The magnetic ring of a 200:5 A metering transformer surrounds the feeder cable and carries a 40-turn winding. Whatever current magnetises it is lost to the meter as error.

1. At rated current the winding needs 0.7 V at 60 Hz. Keep the flux density below 0.12 T, with no air gap in the path.
2. The ring lies in a closed plastic trough with a clear room from 56.1 to 96.9 mm in diameter and 39.4 mm high.
3. A sponge ring, 1 mm thick when free, lies at each end and must be squeezed by 25 to 40%. Nothing else may touch the steel.
4. Mass 1.5 kg at most.
5. Indoor use, sealed for life. 10,000 a year, at a price that suits a 30 dollar product.

A gap-free path points to strip wound into a ring. Grain-oriented electrical steel suits it, because the flux follows the strip's length, and it costs far less than a nickel alloy.

The ring is 57 mm in the bore, 96 mm outside and 38 mm wide. Its section of 19.5 × 38 mm holds about 7.0 cm² of steel, so the flux density is 0.7 / (4.44 × 60 × 40 × 0.00070) = 0.094 T. It weighs about 1.3 kg.

The width leaves 0.7 mm at each end, which squeezes the sponge by 30%. The diameters keep the steel about 0.4 mm or more from the trough's walls.

The strip is wound on a mandrel and its ends are tack welded. Annealing follows, since winding strains the steel and strain raises the magnetising current.  The plain rectangular section needs no work after the anneal.

The part in CadQuery (millimetres):

```python
"""Core."""

import cadquery as cq

CORE_BORE, CORE_OUTSIDE, CORE_WIDTH = 57, 96, 38  # 7 cm2 of steel, 0.1 T at 2.5 VA and 60 Hz

core = (
    cq.Workplane("XY")
    .workplane(offset=-CORE_WIDTH / 2)
    .circle(CORE_OUTSIDE / 2)
    .circle(CORE_BORE / 2)
    .extrude(CORE_WIDTH)
)

result = core
```
